Spinning at up to 16,000 rpm, this part breaks crop spray into drops below a drone's arm; 8,000 are needed a year. It fits a 5 mm motor shaft with a flat 2 mm from the axis and an M3 thread in its end. The shaft ends 11 mm below a fixed housing, and liquid runs down round it through a 12 mm opening. The housing is 34 mm across at the bottom.

Flow is up to 11 litres a minute, and the motor gives 0.1 N m continuously. Mist is wanted at 3.3 litres a minute and full speed. The liquid may carry fine abrasive powder, and the part is taken off for cleaning.

Torque is mass flow × radius² × speed. At 0.055 kg/s and 1,676 rad/s, 0.1 N m allows a radius of 33 mm, so the disc is 66 mm across and its rim runs at 55 m/s.

On a smooth plate the liquid would slip and leave in sheets. Twenty-four radial ribs, 4 mm high, carry it up to speed and share it round the rim. Every second one starts 2 mm further out, so the channels aren't choked near the hub.

Acetal resists the chemicals and wears slowly. Its spinning stress is of the order of density × speed², 1,410 × 55² = 4.3 MPa, which is small. The plate is 2 mm thick and moulds in one shot with its ribs.

The hub is about 10 mm across and ends 3 mm under the 12 mm opening, so it lies below three fifths of the ring that the liquid comes through. At full speed, what lands on its end is thrown off at about 8 m/s. With the plate at the hub's lower end, this liquid would pass 4 mm above the ribs and miss them as coarse drops. So plate and ribs sit 5 mm up the hub: the ribs stand 1 mm above the hub's end and catch this liquid, and still clear the housing by 2 mm. A D-shaped bore takes the torque, and an M3 screw from below holds the disc.

The model, in CadQuery:

```python
"""Atomizer disc. z runs up the motor shaft from the hub's lower end, which lies 13 mm below the housing."""

import math
import cadquery as cq

DISC_D = 66
PLATE_Z = 5  # lifts the ribs' tops above the hub's end, so that they catch what it throws off


def tan(angle):
    return math.tan(math.radians(angle))


r = DISC_D / 2
disc = (
    cq.Workplane("XZ")
    .polyline([(1.7, 0), (4.9, 0), (5.1, PLATE_Z), (r, PLATE_Z), (r - 0.1, PLATE_Z + 2), (5, PLATE_Z + 2), (4.9, 10), (1.7, 10)])
    .close()
    .revolve(360, (0, 0, 0), (0, 1, 0))
)

# Long and short ribs take turns
for start, turn in ((15, 0), (17, 15)):
    end = r - 0.6
    ribs = (
        cq.Workplane("XY", origin=(0, 0, PLATE_Z + 2))
        .polarArray((start + end) / 2, turn, 360, 12)
        .rect(end - start, 1.4)
        .extrude(4, taper=2)
    )
    disc = disc.union(ribs)

# Tapered D-shaped socket for the shaft
socket = (
    cq.Workplane("XZ")
    .polyline([(0, 2), (2.6 - 8 * tan(0.5), 2), (2.6, 10), (0, 10)])
    .close()
    .revolve(360, (0, 0, 0), (0, 1, 0))
)
flat = (
    cq.Workplane("XZ")
    .polyline([(-4, 2), (2.02, 2), (2.02 + 8 * tan(0.6), 10), (-4, 10)])
    .close()
    .extrude(4, both=True)
)

result = disc.cut(socket.intersect(flat))
```
